In a robot's wrist this shaft takes drive from a mitre gear to a toothed belt. Distances run along its axis, from the point where the gear pair's axes cross.
- Mitre gear: bore 15 mm, from 21 to 45. Its bearing sits on the gear's own neck.
- Ball bearing 15 × 42 × 13: from 92.5 to 105.5.
- Pulley: bore 15 mm, from 105.5 to 132.5, belt centre at 120.
- Both hubs are shrunk on over keys 5 × 5 × 16, centred at 33 and 118.
- The housing's hole between gear and bearing is 35 mm wide.
- Torque 22 N m either way; belt load 691 N; up to 3,000 rpm.
- One per robot, 800 a year.

The hubs fix 15 mm at both ends, so the question is whether that is enough. At the middle of the ball bearing the belt bends the shaft with 691 N × 21 mm = 14.5 N m, or 44 MPa, and 22 N m twists it with 33 MPa. Heat-treated 42CrMo4 stands this through endless turns.

A 20 mm collar from 45 to 92.5 gives gear and bearing a shoulder each and holds them at their distance. The pulley's hub stands against the bearing, which keeps the belt's lever short.

The shaft is 111.5 mm long, turned from bar. The two keyways are 3 mm deep and lie in line, so one clamping mills both. The journals are ground about 0.01 mm over 15, for a firm seat, and their ends have a slim lead-in for the warmed hubs.

The part in OpenSCAD (millimetres):

```openscad
// A6 cross shaft.

$fn = 96;

KEY_W = 5;
KEY_L = 16;
KEY_SUNK = 3;
WRIST_BELTING_FACE = 25;  // width of two like pulleys
A6_BELT_Y = 120;
SHORT_SHAFT_D = 15;
MITRE_FRONT = 21;
MITRE_BACK = 45;
MITRE_KEY = 33;
CROSS_BEARING_W = 13;
PULLEY_HUB = 2;
CROSS_COLLAR = 20;

SHAFT_OVER = 0.01;  // journals are ground between k5 and m5
SPLINE_LEAD = 0.4;
SPLINE_LEAD_L = 2;
BLOCK_TOP = A6_BELT_Y - WRIST_BELTING_FACE / 2 - PULLEY_HUB;

start = MITRE_FRONT;
end = A6_BELT_Y + WRIST_BELTING_FACE / 2;
keys = [MITRE_KEY, A6_BELT_Y - PULLEY_HUB];
collar = [MITRE_BACK, BLOCK_TOP - CROSS_BEARING_W];
journal_r = (SHORT_SHAFT_D + SHAFT_OVER) / 2;

// Closed keyways on the +x side of a shaft along z.
module keyseats(d, places, sunk) {
    for (z = places)
        hull()
            for (side = [-1, 1])
                translate([d / 2 - sunk, 0, z + side * (KEY_L - KEY_W) / 2])
                    rotate([0, 90, 0])
                        cylinder(d = KEY_W, h = d / 2 + sunk);
}

difference() {
    rotate_extrude()
        polygon([
            [0, start],
            [journal_r - SPLINE_LEAD, start],
            [journal_r, start + SPLINE_LEAD_L],
            [journal_r, collar[0]],
            [CROSS_COLLAR / 2, collar[0]],
            [CROSS_COLLAR / 2, collar[1]],
            [journal_r, collar[1]],
            [journal_r, end - SPLINE_LEAD_L],
            [journal_r - SPLINE_LEAD, end],
            [0, end]
        ]);
    keyseats(SHORT_SHAFT_D, keys, KEY_SUNK);
}
```
